This part carries both front wheels of a tracked pool robot and moves 3 mm forward and 6 mm back on the chassis, to tension or release the tracks. From the middle of the front axle line (y rearward, z up), the chassis deck lies at z = 0 with M8 screws at x = ±104 and ±128, y = 150.5, and 8 mm dowels at x = ±76, y = 155.5 that stand 12 mm high; 18 mm stub axles are held between x = ±168 and ±200, M6 stop screws enter the outer faces at y = -49, z = -9, bumper brackets seat at z = 37 on M6 screws at x = ±184, y = -40 and -62, zinc anodes of 28 mm diameter sit at z = 20 on M6 screws at x = ±56, y = 150.5, and a pump flange of 176 mm diameter stands at y = 41.5. A wheel, at x = 261, may take 290 N upward and 250 N rearward, and a bracket 1 kN rearward at z = 72.5 in a wall knock under water; yearly need, 150.

The pump stands between the wheels, so the part becomes a U around it: a cross beam behind, and an arm to a block at each axle. A welded U would have to be straightened; a sand casting in A356 gives the shape in one piece, with 1.5° of draft, and its seats and ends are milled.

The beam is 32 × 20 mm and starts at y = 134.5, 5 mm behind the pump's flange, so 2 mm remain when it is fully forward. The arms are 25 mm wide at the foot and 20 high. A wall knock bends them hardest: it acts 62.5 mm above their middle, which gives 1,000 × 62.5/1,667 = 38 MPa.

Slots 18 mm long take the M8 screws, and slots 8.2 mm wide run on the dowels and keep the fork from shifting sideways. A threaded M6 hole leads from the beam's front face into each dowel slot, 8 mm above the deck. A jack screw there pushes on the dowel and draws the fork forward, each side by itself. An M8 thread above each axle takes a set screw.

The part in CadQuery (millimetres):

```python
"""Fork."""

import math
import cadquery as cq

BELT_PITCH, WHEEL_TEETH, TRACK_LENGTH = 10, 50, 1350  # T10 belt
AXLE_Y = (TRACK_LENGTH - WHEEL_TEETH * BELT_PITCH) / 4
AXLE_Z = 82
DRAFT = 1.5
DOWN = (0, 0, -1)
PITCH = {3: 0.5, 4: 0.7, 5: 0.8, 6: 1.0, 8: 1.25, 10: 1.5, 12: 1.75}
CLEAR = {3: 3.4, 4: 4.5, 5: 5.5, 6: 6.6, 8: 9.0}


def polar(r, angle, centre=(0, 0)):
    return centre[0] + r * math.cos(math.radians(angle)), centre[1] + r * math.sin(math.radians(angle))


def turned(profile):
    """A round piece, from corners given as (diameter, z)."""
    return cq.Workplane("XZ").polyline([(d / 2, z) for d, z in profile]).close().revolve(360, (0, 0, 0), (0, 1, 0))


def cutters(profile, points, way):
    """The room that drills, taps and countersinks leave."""
    room = turned(profile).val()
    return [room.moved(cq.Location(cq.Plane(origin=p, normal=way))) for p in points]


def tapped(d, depth, points, way=DOWN, blind=True):
    if blind:
        core, deep = round(d - PITCH[d] + 0.001, 1), depth + 3 * PITCH[d]
        end = [(d, depth), (core, depth), (core, deep), (0, deep + 0.18 * core)]
    else:
        end = [(d, depth + 0.01), (0, depth + 0.01)]
    return cutters([(0, -0.01), (d, -0.01)] + end, points, way)


def reamed(d, depth, points, way, sink):
    mouth = [(0, -0.01), (sink, -0.01), (sink, 0), (d, (sink - d) / 2)]
    return cutters(mouth + [(d, depth + 0.01), (0, depth + 0.01)], points, way)


FORK_Y, FORK_SCREWS_X = -62, (-128, -104, 104, 128)
DOWEL = (8, 24)
FORK_DOWELS = [(-76, -57), (76, -57)]
ARM_X = 202
BUSH_FLANGE = 2
FRAME_X = ARM_X - BUSH_FLANGE
ARM_LENGTH = 129
BRUSH_D = 92
ARM_SAG, ARM_SWING = -3, 15  # the brushes lie on the floor, follow it as their bristles wear, and give way at the foot of a 30 degree slope
ARM_DROOP = math.degrees(math.asin((AXLE_Z - BRUSH_D / 2) / ARM_LENGTH))
PAD_RADIUS = 50
PAD_TAPPED = 13
PAD_REACH, PAD_DROP = polar(PAD_RADIUS, ARM_DROOP - (ARM_SAG + ARM_SWING) / 2)
BLOCK_X, BLOCK_TOP, BLOCK_REACH = FRAME_X - 32, 37, 74  # the end blocks: inner face from the robot's middle, top and front from the axle
FRAME_MID = (BLOCK_X + FRAME_X) / 2
STUB_SEAT = 18
FORK_BEAM, FORK_HIGH = 32, 20
SLACK, TENSION = 6, 3  # the fork slides back to let the tracks off, and forward to tighten them
JACK_Z = 8
BRACKET_SCREWS = (40, 62)
FRONT_ANODES = (-56, 56)
FORK_BEAM_Y = FORK_Y + AXLE_Y
FORK_HOLES = (tapped(6, 17, [(s * FRAME_MID, -u, BLOCK_TOP) for s in (1, -1) for u in BRACKET_SCREWS])
              + tapped(6, 13, [(x, FORK_BEAM_Y, FORK_HIGH) for x in FRONT_ANODES]))
FORK_END_HOLES = [room for s in (1, -1) for room in (reamed(STUB_SEAT, FRAME_X - BLOCK_X + 0.5, [(s * FRAME_X, 0, 0)], (-s, 0, 0), STUB_SEAT + 0.6)
                                                     + tapped(6, PAD_TAPPED, [(s * FRAME_X, -PAD_REACH, -PAD_DROP)], (-s, 0, 0))
                                                     + tapped(8, BLOCK_TOP - STUB_SEAT / 2 + 1, [(s * FRAME_MID, 0, BLOCK_TOP)], blind=False))]
JACK_HOLES = tapped(6, 14, [(x, FORK_BEAM_Y - FORK_BEAM / 2, JACK_Z) for x, _ in FORK_DOWELS], (0, 1, 0), False)


def fork_outline():
    inner, outer, front, back = BLOCK_X + 3, FRAME_X - 4, FORK_BEAM_Y - FORK_BEAM / 2, FORK_BEAM_Y + FORK_BEAM / 2
    return (
        cq.Workplane("XY")
        .moveTo(inner, 10)
        .lineTo(outer, 10)
        .lineTo(outer, back - 30)
        .tangentArcPoint((outer - 30, back), relative=False)
        .lineTo(30 - outer, back)
        .tangentArcPoint((-outer, back - 30), relative=False)
        .lineTo(-outer, 10)
        .lineTo(-inner, 10)
        .lineTo(-inner, front - 12)
        .tangentArcPoint((12 - inner, front), relative=False)
        .lineTo(inner - 12, front)
        .tangentArcPoint((inner, front - 12), relative=False)
        .close()
    )


def block_outline():
    inner, outer, front, back = BLOCK_X, FRAME_X + 3.5, -BLOCK_REACH, 24
    return (
        cq.Workplane("XY")
        .moveTo(inner + 6, front)
        .lineTo(outer - 3, front)
        .tangentArcPoint((outer, front + 3), relative=False)
        .lineTo(outer, back - 3)
        .tangentArcPoint((outer - 3, back), relative=False)
        .lineTo(inner + 6, back)
        .tangentArcPoint((inner, back - 6), relative=False)
        .lineTo(inner, front + 6)
        .tangentArcPoint((inner + 6, front), relative=False)
        .close()
    )


def fork_casting():
    beam = fork_outline().extrude(FORK_HIGH, taper=DRAFT)
    upper = block_outline().extrude(BLOCK_TOP, taper=DRAFT)
    lower = block_outline().extrude(-21, taper=DRAFT)
    end = upper.union(lower)
    return beam.union(end).union(end.mirror("YZ"))


def fork_slots():
    slots = [(x, FORK_Y, CLEAR[8]) for x in FORK_SCREWS_X] + [(x, y, DOWEL[0] + 0.2) for x, y in FORK_DOWELS]
    return [
        cq.Workplane("XY")
        .center(x, y + AXLE_Y + (TENSION - SLACK) / 2)
        .slot2D(wide + SLACK + TENSION, wide, 90)
        .extrude(FORK_HIGH)
        for x, y, wide in slots
    ]


fork = fork_casting().intersect(cq.Workplane("XY").box(2 * FRAME_X, 400, 100))
for slot in fork_slots():
    fork = fork.cut(slot)
for room in FORK_HOLES + FORK_END_HOLES + JACK_HOLES:
    fork = fork.cut(cq.Workplane(obj=room))

result = fork
```
